When a window robot reaches the frame, this edge touches first and must neither scratch it nor leave a mark. It runs round one end of the body, a half circle of 73 mm radius that continues into straight sides. Take the half circle's centre at the seam as datum, with z up. Below z = 0 the chassis rim is 2.2 mm thick, and it has eight notches, evenly spaced over 180°, each 1.4 mm wide at z = 0 and 1.3 mm at its bottom, 4 mm down, and open upward. The shell's rim closes them from above. At the middle of the half circle the safety rope leaves through a gap in the chassis rim, 11 mm wide with its top at z = -8 mm, which the strip must leave open. The strip should cover the half circle and at least 8 mm of each straight side, and may stand out by up to 3 mm. It sees sun, damp and dust, and 100,000 are needed yearly.

Contact with painted frames asks for a soft material, and the notches offer a way to hold it without glue. TPE is injection moulded, so strip and keys come out as one piece.

The band is 2 mm thick and 7 mm high, which keeps it 1 mm above the rope's gap, and runs 10 mm past the half circle on each side. Eight keys drop into the notches from above. Each has a neck 1.2 mm wide that passes the rim and a head 6 mm wide behind it. The head can't pull through a 1.4 mm notch, and once the shell is on, the key can't rise either.

The head stands 0.35 mm clear of the rim's inner face at its middle and down to 0.2 mm at its ends, since the head is flat while the rim is curved and drafted. This gap takes up tolerance in both parts. The keys are 4 mm high, as deep as the notches, and flush with the band's top, so the shell closes over a level edge. Below the keys the band is plain, which gives the mould a simple parting.

CAD program (FreeCAD, mm):

```python
"""Rub strip. About the half circle's centre, hanging from the seam at z = 0."""

import math

import FreeCAD as App
import Part
from FreeCAD import Vector

RIB = 1.2
PAD_Y = 74  # the half circle's centre from the middle of the body
BODY_R = 73
RIM_WALL = 2.2
STRIP_T, STRIP_H, STRIP_END_Y = 2, 7, 64
KEY_COUNT, KEY_W, KEY_HEAD, KEY_H = 8, 1.2, 6, 4

r = BODY_R + STRIP_T / 2
outer_r = BODY_R + STRIP_T
end_y = STRIP_END_Y - PAD_Y + STRIP_T / 2
tip_y = end_y - STRIP_T / 2


def point(x, y):
    return Vector(x, y, -STRIP_H)


outline = [
    Part.LineSegment(point(outer_r, end_y), point(outer_r, 0)),
    Part.Arc(point(outer_r, 0), point(0, outer_r), point(-outer_r, 0)),
    Part.LineSegment(point(-outer_r, 0), point(-outer_r, end_y)),
    Part.Arc(point(-outer_r, end_y), point(-r, tip_y), point(-BODY_R, end_y)),
    Part.LineSegment(point(-BODY_R, end_y), point(-BODY_R, 0)),
    Part.Arc(point(-BODY_R, 0), point(0, BODY_R), point(BODY_R, 0)),
    Part.LineSegment(point(BODY_R, 0), point(BODY_R, end_y)),
    Part.Arc(point(BODY_R, end_y), point(r, tip_y), point(outer_r, end_y)),
]
strip = Part.Face(Part.Wire([c.toShape() for c in outline])).extrude(Vector(0, 0, STRIP_H))

# keys
stem = Part.makeBox(RIM_WALL + 1, KEY_W, KEY_H,
                    Vector(BODY_R - RIM_WALL - 0.5, -KEY_W / 2, -KEY_H))
head = Part.makeBox(RIB, KEY_HEAD, KEY_H,
                    Vector(BODY_R - RIM_WALL - 0.35 - RIB, -KEY_HEAD / 2, -KEY_H))
key = stem.fuse(head)
keys = [key.rotated(Vector(0, 0, 0), Vector(0, 0, 1), i * 180 / (KEY_COUNT - 1))
        for i in range(KEY_COUNT)]

result = strip.multiFuse(keys).removeSplitter()
Part.show(result)
```
